The coil of a 24 V holding brake is wound on this part and then potted in an iron pole body.

- The body has a ring-shaped pocket: 35 mm inside diameter, 54 mm outside diameter, 16.8 mm deep, open at the front.
- A slot 7.3 mm wide, in the outer wall at the top, runs 11.9 mm back from the front. A socket on the winding slides in there with the coil.
- Winding: 1400 turns of 0.25 mm wire, 0.28 mm over its enamel.
- The wire's inner end has to reach the socket without lying across the winding.
- Insulates the wire from the iron at up to 130 °C; flame-retardant.
- 30,000 a year.

1400 turns at 0.28 × 0.28 mm need 110 mm², so most of the pocket must go to wire. The walls are therefore as thin as glass-filled PBT will sensibly mould: about 0.9 mm. Between the flanges there is 14.4 mm of length, and from the barrel at 18.6 mm radius to a winding radius of 26.5 mm there is 7.9 mm: 114 mm². The wire must be laid neatly.

The bobbin is 16.4 mm long and 53.6 mm across, with a 35.2 mm bore, so it drops into the pocket with 0.1 to 0.2 mm of play at the sides for resin.

Two mould slides form the space for the winding, so the flanges thin from 1.0 to 0.8 mm outward. The bore opens 0.1 mm on the radius toward both ends to release its cores. A slit in the front flange, 1.2 mm wide at the barrel and widening outward, brings the wire's start up to the socket.

The model, in CadQuery:

```python
"""Brake bobbin."""

import cadquery as cq

COIL_POCKET_IN = 35
COIL_POCKET_OUT = 54
BOBBIN_L = 16.4
BOBBIN_WALL = 0.9
BOBBIN_R = 0.4
BOBBIN_PLAY = 0.2
START_SLIT = 1.2

BOBBIN_IN, BOBBIN_OUT = (COIL_POCKET_IN + BOBBIN_PLAY) / 2, COIL_POCKET_OUT / 2 - BOBBIN_PLAY
BARREL_R = BOBBIN_IN + BOBBIN_WALL + 0.1

rim = BOBBIN_WALL - 0.1
bobbin = (
    cq.Workplane("XZ")
    .polyline([
        (BOBBIN_IN, BOBBIN_L / 2),
        (BOBBIN_IN + 0.1, 0),
        (BOBBIN_OUT, 0),
        (BOBBIN_OUT, rim),
        (BARREL_R, BOBBIN_WALL + 0.1),
        (BARREL_R, BOBBIN_L - BOBBIN_WALL - 0.1),
        (BOBBIN_OUT, BOBBIN_L - rim),
        (BOBBIN_OUT, BOBBIN_L),
        (BOBBIN_IN + 0.1, BOBBIN_L),
    ])
    .close()
    .revolve(360, (0, 0, 0), (0, 1, 0))
    .edges("%CIRCLE")
    .filter(lambda e: abs(e.radius() - BARREL_R) < 1e-4)
    .fillet(BOBBIN_R)
)

slit = [(START_SLIT / 2, BARREL_R + 0.1), (START_SLIT, COIL_POCKET_OUT / 2)]
bobbin = bobbin.cut(
    cq.Workplane("XY")
    .polyline(slit + [(-x, y) for x, y in slit[::-1]])
    .close()
    .extrude(BOBBIN_L / 4)
)

result = bobbin
```
